- Turns the drive of a small toy gearbox through a right angle and passes it to the next wheel.
- Datum: the gear's own pin axis, and the plane across it that holds the motor's axis.
- Input: an acetal pinion of 8 teeth, module 0.5, 20°, shifted out by 0.3. It lies 4.5 to 9 mm from the pin axis; its tips reach 2.6 mm behind the datum plane.
- Output: an acetal wheel of 32 teeth, module 0.5, 20°, shifted in by 0.3, at a centre distance of 10.5 mm, from 4.4 to 6.4 mm behind the plane. In front of it, from 0.8 mm behind the plane, are its own small teeth, 6.2 mm across; they come within 7.4 mm of the pin axis.
- Ratio at the input: 3 to 1.
- Pin: steel, 2 mm, fixed. A boss 4.2 mm across ends 0.4 mm behind the plane; the case's rear wall is 7.6 mm behind it.
- Speed 3,000 rpm. Torque 2.4 mN m, and 3.4 when the toy is held.
- 200,000 a year, light grease.

Both neighbours are acetal, so this gear is nylon: unlike plastics wear less and run more quietly on each other. One injection moulding carries both sets of teeth, which keeps them in line without a press fit.

Three to one on 8 teeth asks for 24. They stand on a 14 mm disc between radii of 5.9 and 6.8 mm, well within the pinion's length. Each is shaped like the rack that rolls on the pinion at that radius, save that at the outer end its foot is 0.12 mm slimmer on each side, because true racks would run into each other there. The inner end therefore takes most of the load, which is only 0.6 N.

Behind the disc are 10 small teeth. On their pitch radius of 2.5 mm, 3.4 mN m makes 1.4 N, which is little for a 2 mm face. They end 0.05 mm from the rear wall. The pinion pushes the gear that way, so this gap sets how deep the crown meshes.

The bore is 2.1 mm. A lug on the hub takes the gate at a radius of 3.1 mm, outside the boss, so its scar rubs on nothing.

The part in CadQuery (millimetres):

```python
"""Crown gear."""

import math
import cadquery as cq

PIN_D = 2
MODULE = 0.5
PINION_TEETH = 8
SMALL_TEETH = 10
CROWN_TEETH = 24
SHIFT, BACKLASH = 0.3, 0.1
CROWN_SPAN = (0.6, 2.8, 4.1, 7.55)
GEAR_GATE_R, GATE_LUG_W = 3.1, 1.4  # the gears are gated outside the bosses that they run against, the crown on a lug of its hub
CROWN_R = (5.9, 6.8)
HUB_D = 4.2


def polar(length, degrees):
    return length * math.cos(math.radians(degrees)), length * math.sin(math.radians(degrees))


def involute(angle):
    return math.tan(angle) - angle


def half_tooth(teeth, shift, r):
    """Half the angle that a tooth takes at radius r, in degrees."""
    pitch, pressure = MODULE * teeth / 2, math.radians(20)
    base = pitch * math.cos(pressure)
    thick = MODULE * (math.pi / 2 + 2 * shift * math.tan(pressure)) - BACKLASH / 2
    return math.degrees(thick / (2 * pitch) + involute(pressure) - involute(math.acos(min(base / r, 1))))


def small_teeth(start, end):
    """Involute teeth, shifted out; the first points along -z."""
    pitch = MODULE * SMALL_TEETH / 2
    addendum, dedendum = 0.9, 1.35
    root, tip = pitch + MODULE * (SHIFT - dedendum), pitch + MODULE * (SHIFT + addendum)
    foot = pitch * math.cos(math.radians(20))
    middle = (foot + tip) / 2

    profile = cq.Workplane("XZ", origin=(0, start, 0))
    for k in range(SMALL_TEETH):
        def at(r, way):
            return polar(r, -90 + k * 360 / SMALL_TEETH + way * half_tooth(SMALL_TEETH, SHIFT, r))

        profile = profile.lineTo(*at(root, -1)) if k else profile.moveTo(*at(root, -1))
        profile = (
            profile.lineTo(*at(foot, -1))
            .threePointArc(at(middle, -1), at(tip, -1))
            .lineTo(*at(tip, 1))
            .threePointArc(at(middle, 1), at(foot, 1))
            .lineTo(*at(root, 1))
        )
    return profile.close().extrude(start - end)


hub, root, back, end = CROWN_SPAN
tip = MODULE * (PINION_TEETH / 2 + SHIFT - 0.95)


def section(r):
    """A tooth at radius r: the rack that rolls on the pinion there, its foot no wider than 0.88 of the pitch."""
    rolling = r * PINION_TEETH / CROWN_TEETH
    flank = math.acos(MODULE * PINION_TEETH / 2 * math.cos(math.radians(20)) / rolling)
    half = math.pi * r / CROWN_TEETH - rolling * math.radians(half_tooth(PINION_TEETH, SHIFT, rolling)) - BACKLASH / 3
    return [
        (way * min(half + (y - rolling) * math.tan(flank), 0.44 * math.tau * r / CROWN_TEETH), y)
        for way, y in ((1, root + 0.02), (1, tip), (-1, tip), (-1, root + 0.02))
    ]


disc = cq.Workplane("XZ", origin=(0, back, 0)).circle(CROWN_R[1] + 0.2).extrude(back - root)
boss = cq.Workplane("XZ", origin=(0, root, 0)).circle(HUB_D / 2).extrude(root - hub)
lug = (
    cq.Workplane("XZ", origin=(GEAR_GATE_R / 2, root, 0))
    .rect(GEAR_GATE_R + GATE_LUG_W, GATE_LUG_W)
    .extrude(root - hub)
    .edges("|Y")
    .fillet(0.6)
)
crown = disc.union(boss).union(small_teeth(back, end)).union(lug)

tooth = (
    cq.Workplane("XY", origin=(0, 0, CROWN_R[0]))
    .polyline(section(CROWN_R[0]))
    .close()
    .workplane(offset=CROWN_R[1] - CROWN_R[0])
    .polyline(section(CROWN_R[1]))
    .close()
    .loft(ruled=True)
)
for k in range(CROWN_TEETH):
    crown = crown.union(tooth.rotate((0, 0, 0), (0, 1, 0), (k + 0.5) * 360 / CROWN_TEETH))

gear_bore = cq.Workplane("XZ").circle((PIN_D + 0.1) / 2).extrude(10, both=True)
result = crown.cut(gear_bore)
```
